- Left shell of a toy chameleon's head, which tips up 19.5° about its neck.
- Datum: neck axis on the centre plane; x forward, y left, z up, in mm.
- Neck: a 35 mm barrel ends at y 31. The head turns on a 7.0 mm hub outside it; a 35 mm cover disc begins at y 33.5.
- Eye: a turning ball of radius 26, centre (40, 20, 29).
- Gearbox inside: side face at y 15, with 3.1 mm pegs at x, z (21.5, 55.5) and (62, 4), 4 mm proud.
- Right shell meets at y 0; its screw holes are at (-22, 63), (51, 58) and (78, 13).
- Lit crest on top, up to 29 wide, from (-26, 75) to (52, 65), trapped by a brim.
- Jaw edge below: (31, -5.6), (51, -10.6), (65, -11.8).
- The body's back enters from behind, inside y 31.
- Tugs of 20 N. 150,000 a year.

Hinge, eye, pegs and screws all point across the head, so I part the shell at the centre plane and let all bosses and holes draw that way. It is moulded in ABS with 1.7 mm walls.

The bearing is a 1.7 mm web just outside the neck barrel, with a 7.2 mm hole for the 7.0 mm hub. The cover disc sits in a round recess over it. The eye opening follows the ball at a radius of 26.5 mm, so the eye turns free with a narrow gap.

Two bosses with 3.2 mm holes take the gearbox's pegs. Three more, with pilot holes for 2.2 mm screws, reach 2 mm past the centre plane, so the heads stay on the other side. The mouth edge follows the jaw and starts less than 1 mm above it at the cheek.

Outside, a rim 0.6 mm deep is sunk round the eye. On the steep brow its lip would run out knife-thin, so it has a 0.5 mm chamfer. The 20 N tug is to be tested.

The part in CadQuery (millimetres):

```python
"""Head left. The neck axis, the brief's datum, lies at x 17, z 49 here; y is the same."""

import cadquery as cq
from math import copysign, cos, dist, hypot, pi, radians, sin, sqrt, tan

WALL = 1.7
TAPER = 0.8
PLAY = 0.2  # on the diameter of a moulded bearing
SCREW = 2.2
PILOT, BOSS = 0.8, 4.7  # pilot hole as a share of the screw; boss
NECK = (17, 49)
DISC_D = 35
BARREL_Y = 31
NECK_HUB = 7.0
HEAD_LEAN, DECK = 7, 122
HEAD = [(43, 6, 87, 36, 33, 4, 2.4), (53, 3, 96, 34, 34.6, 4, 2.4), (62, -3, 100, 32, 35.8, 4, 2.5), (75, -12, 98.5, 28, 36.6, 4, 2.6), (88, -20.5, 94, 24, 36, 4, 2.7),
        (100, -25, 86.5, 21, 33.2, 3.6, 2.7), (110, -26.7, 77.5, 17, 28.2, 3.2, 2.6), (117, -26.7, 68, 13, 22.2, 3, 2.4), (DECK, -26, 58.5, 10, 16.6, 2.8, 2.3)]
MOUTH = [(-10, 56), (20, 55), (33, 50), (48, 44.1), (66, 40), (76, 39.6), (86, 40.3), (102, 42), (115, 44)]
CREST = [(-24.4, 11.6, 141.5, 2.4), (-10, 14, 144, 2.2), (3, 14.4, 143.4, 2.1), (19, 14, 140, 2), (38, 12, 133.6, 2), (54.5, 10, 128, 2)]  # along the deck: half width, top, fullness
CREST_FOOT = DECK - WALL - 1.4
CREST_BRIM = (-3, 20)
EYE = (57, 78)
EYE_R = 26
EYE_CENTRE_Y = 20
SOCKET, SOCKET_D, RELIEF_DEPTH = (58.8, 79.9), 50, 0.6  # the sunk rim round each eye; the nostril is as deep
SOCKET_LIP = 0.5  # chamfer on that rim's edge, which the steep brow would leave knife-thin
HEAD_SCREWS = [(-5, 112), (68, 107), (95, 62)]
HEAD_HALF = 15
HEAD_PEGS = [(38.5, 104.5), (79, 53)]
X, Y = cq.Vector(1, 0, 0), cq.Vector(0, 1, 0)
HEAD_FRAME = cq.Plane(
    cq.Vector(0, 0, 0),
    cq.Vector(cos(radians(HEAD_LEAN)), 0, -sin(radians(HEAD_LEAN))),
    cq.Vector(sin(radians(HEAD_LEAN)), 0, cos(radians(HEAD_LEAN))),
)


def at_y(point, y):
    return cq.Vector(point[0], y, point[1])


def pin(at, d, length, way=Y):
    return cq.Workplane(obj=cq.Solid.makeCylinder(d / 2, length, at, way))


def peg(at, d, length, way=Y, draft=TAPER):
    """A round boss or hole, d across at its start, that narrows by the draft."""
    return cq.Workplane(obj=cq.Solid.makeCone(d / 2, d / 2 - length * tan(radians(draft)), length, at, way))


def well(at, d, length, way=Y):
    """A peg that is d across at its end."""
    return peg(at, d + 2 * length * tan(radians(TAPER)), length, way)


def brick(x0, x1, y0, y1, z0, z1):
    return cq.Workplane("XY", origin=(x0, y0, z0)).box(x1 - x0, y1 - y0, z1 - z0, centered=False)


def leaned(part):
    """A part drawn upright, turned to the lean of the head."""
    return part.rotate((0, 0, 0), (0, 1, 0), HEAD_LEAN)


def smooth(rows, x):
    """The sizes at x, on curves that pass through the rows and never overshoot them."""
    k = min(max(sum(row[0] <= x for row in rows) - 1, 0), len(rows) - 2)
    step = rows[k + 1][0] - rows[k][0]
    t = (x - rows[k][0]) / step

    def slope(j, i):
        p, q = ((rows[n + 1][i] - rows[n][i]) / (rows[n + 1][0] - rows[n][0]) for n in (max(j - 1, 0), min(j, len(rows) - 2)))
        return 2 * p * q / (p + q) if p * q > 0 else 0

    return [(1 + 2 * t) * (1 - t) ** 2 * rows[k][i] + t * t * (3 - 2 * t) * rows[k + 1][i] + step * t * (1 - t) * ((1 - t) * slope(k, i) - t * slope(k + 1, i))
            for i in range(1, len(rows[0]))]


def running(lengths):
    """The sums of the lengths so far, from 0."""
    run = [0]
    for length in lengths:
        run.append(run[-1] + length)
    return run


def arch(x, y0, y1, crown, base, top, n0, n1, spans=16):
    """Half a section across X, from y1 over its crown to y0. n: 2 is an ellipse, 4 nearly square. Its feet lean in for draft."""
    high = top - base
    lean = min(high * tan(radians(2)), 0.3 * (y1 - crown), 0.3 * (crown - y0))
    fine = []
    for k in range(241):
        t = pi * k / 240
        half, n = (y1 - crown, n1) if k < 120 else (crown - y0, n0)
        rise = abs(sin(t)) ** (2 / n) if 0 < k < 240 else 0
        fine.append((crown + (half - lean * rise) * copysign(abs(cos(t)) ** (2 / n), cos(t)), base + high * rise))
    run = running(dist(a, b) for a, b in zip(fine, fine[1:]))
    points = [cq.Vector(x, *fine[0])]
    for k in range(1, spans):
        s = run[-1] * k / spans
        i = sum(r <= s for r in run) - 1
        points.append(cq.Vector(x, *(a + (b - a) * (s - run[i]) / (run[i + 1] - run[i]) for a, b in zip(fine[i], fine[i + 1]))))
    points.append(cq.Vector(x, *fine[-1]))
    ways = [cq.Vector(0, -lean, way * high).normalized() * (run[-1] / spans) for way in (1, -1)]
    return cq.Wire.assembleEdges([
        cq.Edge.makeSpline(points, tangents=ways, parameters=list(range(spans + 1)), scale=False),
        cq.Edge.makeLine(points[-1], points[0]),
    ])


def hull(sizes, x0, x1, wall=0.0, domes=(0, 0), at=cq.Plane.XY(), step=6):
    """Half a body along X through arches of sizes(x), its ends rounded over the depths in domes; with a wall, the room inside."""
    def outside(x):
        x = min(max(x, x0), x1)
        y0, y1, crown, base, top, n0, n1 = sizes(x)
        into = max(1 - (x - x0) / domes[0] if domes[0] else 0, 1 - (x1 - x) / domes[1] if domes[1] else 0, 0)
        f = sqrt(max(1 - into ** 2, 0))
        return crown + (y0 - crown) * f, crown + (y1 - crown) * f, crown, base, base + (top - base) * f, n0, n1

    def section(x):
        y0, y1, crown, base, top, n0, n1 = outside(x)
        if not wall:
            return x, y0, y1, crown, base, top, n0, n1
        near = [(outside(x + wall * sin(radians(a))), wall * cos(radians(a))) for a in range(-85, 86, 5)]
        return (x, max(s[0] + e for s, e in near), min(s[1] - e for s, e in near), crown, base - wall / 2, min(s[4] - e for s, e in near), n0, n1)

    tips = [dome / 200 if dome else -wall / 2 for dome in domes]
    start, end = x0 + tips[0], x1 - tips[1]
    fine = [section(start + (end - start) * (1 - cos(pi * k / 160)) / 2) for k in range(161)]
    run = running(hypot(b[0] - a[0], max(abs(b[i] - a[i]) for i in (1, 2, 5))) for a, b in zip(fine, fine[1:]))
    count = max(round(run[-1] / step), 12)
    places = [smooth([(s, row[0]) for s, row in zip(run, fine)], run[-1] * k / count)[0] for k in range(count + 1)]
    return cq.Workplane(obj=cq.Solid.makeLoft([arch(*section(x)).moved(cq.Location(at)) for x in places]))


def beside(rows, side, shift=0.0, draft=0.0):
    """All that lies above (1) or below (-1) a curve of rows (X, Z), right across the robot; with draft, the curve leans along Y."""
    stations = [rows[0][0] + (rows[-1][0] - rows[0][0]) * k / 110 for k in range(111)]
    top = [(x, smooth(rows, x)[0] + shift - 70 * tan(radians(draft))) for x in stations]
    outline = (
        cq.Workplane("XZ", origin=(0, -70, 0))
        .spline(top)
        .lineTo(top[-1][0] + 150, top[-1][1])
        .lineTo(top[-1][0] + 150, side * 250)
        .lineTo(top[0][0] - 150, side * 250)
        .lineTo(top[0][0] - 150, top[0][1])
        .close()
        .val()
    )
    way = cq.Vector(0, 140, 140 * tan(radians(draft)))
    return cq.Workplane(obj=cq.Solid.extrudeLinear(cq.Face.makeFromWires(outline), way))


def skull(wall=0.0):
    def sizes(height):
        rear, front, crown, half, n_rear, n_front = smooth(HEAD, height)
        return rear, front, crown, -1.2, half, n_rear, n_front

    upright = cq.Plane(cq.Vector(0, 0, 0), HEAD_FRAME.zDir, Y)
    return hull(sizes, HEAD[0][0], DECK + 1, wall, at=upright).cut(over_deck(wall))


def over_deck(wall=0.0):
    slab = brick(-60, 120, -50, 50, 0, 20).rotate((0, 0, 0), (1, 0, 0), -0.8)
    return leaned(slab.translate((0, 0, DECK + 0.25 - wall)))


def crest_form(gap=0.0):
    def sizes(x):
        half, top, n = smooth(CREST, x)
        return -half - gap, half + gap, 0, DECK - 4, top + gap, n, n

    return hull(sizes, CREST[0][0] - gap, CREST[-1][0] + gap, domes=(8 + gap, 14 + gap), step=4)


def neck_seat(grow=0.0):
    """What is sunk into a head half from outside: the seat of the neck disc."""
    return peg(at_y(NECK, 45), DISC_D + 1.3 + 2 * grow, 45 - BARREL_Y - 0.5 - WALL + grow, -Y)


def head_openings():
    """Ways through a head half for the eye, the crest, the neck barrel and the back."""
    eye = (
        cq.Workplane(obj=cq.Solid.makeSphere(EYE_R + 0.5, at_y(EYE, EYE_CENTRE_Y), X, -90, 90, 360))
        .intersect(brick(0, 100, EYE_CENTRE_Y + 0.5, 60, 40, 120))
        .union(peg(at_y(EYE, -2), 2 * EYE_R + 1.5, EYE_CENTRE_Y + 2.6))
    )
    crest = leaned(crest_form(gap=0.2).intersect(brick(-40, 70, -20, 20, CREST_FOOT - 0.2, DECK + 2)))
    barrel = peg(at_y(NECK, -2), DISC_D + 2, BARREL_Y + 2.5)
    back_face = cq.Face.makeFromWires(arch(-35, -31.3, 31.3, 0, 44, 103, 2.15, 2.15))
    back = cq.Workplane(obj=cq.Solid.extrudeLinear(back_face, X * 52))
    return [eye, crest, barrel, back]


relief = skull(RELIEF_DEPTH)


def face_mask():
    """The skull with the sunk rim round the eye, whose lip is blunted."""
    mask = skull().cut(well(at_y(SOCKET, 40), SOCKET_D, 22, -Y).cut(relief))
    # the lip is the rim of the socket wall that stands clear of the sunk floor
    mask = (
        mask.faces("%CONE")
        .edges()
        .filter(lambda e: e.distance(relief.val()) > RELIEF_DEPTH / 2)
        .chamfer(SOCKET_LIP)
    )
    # a collar keeps the rim round the crest from running out to an edge at its rear corner
    collar = leaned(crest_form(gap=0.9).intersect(brick(-40, 0, 4, 20, DECK - 3, DECK + 2)))
    return mask.union(collar.cut(over_deck()))


brim = HEAD_FRAME.toWorldCoords((0, 0, CREST_FOOT))
fittings = neck_seat(WALL)
for p in HEAD_SCREWS:
    fittings = fittings.union(peg(at_y(p, -2), BOSS - 0.3, 40, Y, -TAPER))
for p in HEAD_PEGS:
    socket = peg(at_y(p, HEAD_HALF + 0.1), 5.6, 25, Y, -TAPER).cut(peg(at_y(p, HEAD_HALF), 3.2, 30))
    fittings = fittings.union(socket)
spread = 2 * 17.5 * tan(radians(0.6))
for x in (CREST_BRIM[0] + 2, CREST_BRIM[1] - 2):
    rib = (
        cq.Workplane(cq.Plane(brim, HEAD_FRAME.xDir, Y))
        .workplane(offset=12.5)
        .center(x, 1.8)
        .rect(1.2, 3.4)
        .workplane(offset=17.5)
        .rect(1.2 + spread, 3.4 + spread)
        .loft(ruled=True)
    )
    fittings = fittings.union(rib)
fittings = fittings.intersect(skull(WALL / 2).union(brick(-20, 110, -3, 0, 50, 120)))

half = (
    face_mask()
    .cut(brick(-40, 120, -5, 0, 20, 140))
    .cut(beside(MOUTH, -1, draft=0.8))
    .cut(skull(WALL))
    .union(fittings.cut(beside(MOUTH, -1, 1)))
)
for opening in head_openings():
    half = half.cut(opening)
half = (
    half.union(pin(at_y(NECK, BARREL_Y + 0.5), DISC_D - 1, WALL))
    .cut(neck_seat())
    .cut(pin(at_y(NECK, 25), NECK_HUB + PLAY, 15))
)
for p in HEAD_SCREWS:
    half = half.cut(peg(at_y(p, -2), PILOT * SCREW, 16))

# the nostril
ring = peg(at_y(HEAD_SCREWS[2], 40), 10.4, 30, -Y).cut(peg(at_y(HEAD_SCREWS[2], 10), 6.8, 31))
half = half.cut(ring.cut(relief))
half = half.cut(well(at_y(HEAD_SCREWS[2], 40), 3.3, 30, -Y).cut(relief))

result = half
```
